Inside a small brushless motor that drives a quadcopter's propeller, this is the fixed part that everything else is built on. Heights are from its mounting face.

- Held down by four M3 screws on a 16 mm circle, which reach 3.8 mm into it.
- Two bearings, 4 x 9 x 4 mm, carry the shaft: the lower one's underside at 1.8 mm, the upper one's top at 14.5 mm. They must not turn or creep in their seats.
- A ring-shaped stator, bore 10.65 mm and 5.95 mm high, sits with its underside at 7.5 mm and is bonded on.
- The rotor, 27.5 mm across, spins round it at up to 29,000 rpm. Its lower edge is at 5.9 mm.
- The stator's three wires, each 1.7 mm thick, leave side by side under that edge, between two of the screws.
- Loads: 12 N of thrust upward and 0.15 N m of torque at the peak.
- Light, outdoors, 2,000 a year.

Two bearings and a stator must share one axis, so this is a turned part, with the foot milled afterwards. I use 7075-T6: only 0.8 mm of wall remains between a bearing seat and the 10.6 mm tube, and the M3 threads are short.

The bearings go in from both ends, each against a shoulder formed by a 7.8 mm bore between them. The seats are 8.981 to 8.996 mm and a 9 mm bearing measures 8.992 to 9.000 mm, so the fit runs from 0.019 mm of press to 0.004 mm of play. When the motor is 60 K warmer, the aluminium seat outgrows the steel ring by another 9 mm x 0.000012 x 60 = 0.006 mm. The press alone doesn't keep every bearing from creeping, so both outer rings must be set in bearing retaining compound, kept clear of the balls.

The stator drops over the tube with 0.05 mm of play for adhesive and rests on an 11.6 mm collar. At the peak the bond carries 0.15 N m / 5.3 mm = 28 N over almost 200 mm2, which is little.

The foot is 4.6 mm thick. That gives the screws their full 3.8 mm of thread and stays 1.3 mm below the spinning rim. It is cut back to a small hub with four lobes 5.6 mm wide, because metal between the screws would add mass and stand in the way of the wires.

CAD program (CadQuery, mm):

```python
"""Motor base."""

import math
import cadquery as cq

FOOT_PCD, FOOT_T, FOOT_LOBE_D, FOOT_HUB_D = 16, 4.6, 5.6, 12.4   # standard "16 x 16" foot: four M3 on a 16 circle
BEARING_W = 4
BEARING_Z = (1.8, 10.5)
BEARING_SEAT = 8.99
TUBE_D, TUBE_H, TUBE_BORE, SHOULDER_D = 10.6, 14.5, 7.8, 11.6
STATOR_Z = 7.5


def turned(profile):
    """A solid of revolution about z through (radius, z)."""
    return cq.Workplane("XZ").polyline(profile).close().revolve(360, (0, 0, 0), (0, 1, 0))


def in_hub_corner(edge):
    """True for an upright edge where a lobe meets the hub."""
    c = edge.Center()
    return abs(math.hypot(c.x, c.y) - FOOT_HUB_D / 2) < 0.01 and min(abs(c.x), abs(c.y)) > 0.1


def foot():
    body = cq.Workplane("XY").circle(FOOT_HUB_D / 2).extrude(FOOT_T)
    for angle in (45, 135):
        body = body.union(cq.Workplane("XY").slot2D(FOOT_PCD + FOOT_LOBE_D, FOOT_LOBE_D, angle).extrude(FOOT_T))
    return body.edges("|Z").filter(in_hub_corner).fillet(2.1)


low, high = BEARING_Z[0] + BEARING_W, BEARING_Z[1]
seat, tube = BEARING_SEAT / 2, TUBE_D / 2

result = (
    foot()
    .union(turned([(0, FOOT_T), (SHOULDER_D / 2, FOOT_T), (SHOULDER_D / 2, STATOR_Z), (tube, STATOR_Z), (tube, TUBE_H - 0.3), (tube - 0.3, TUBE_H), (0, TUBE_H)]))
    .cut(turned([(0, 0), (seat + 0.3, 0), (seat, 0.3), (seat, low), (TUBE_BORE / 2, low), (TUBE_BORE / 2, high), (seat, high), (seat, TUBE_H - 0.2), (seat + 0.2, TUBE_H), (0, TUBE_H)]))
    .faces("<Z")
    .workplane(origin=(0, 0, 0))
    .polarArray(FOOT_PCD / 2, 45, 360, 4)
    .hole(3)
)
```
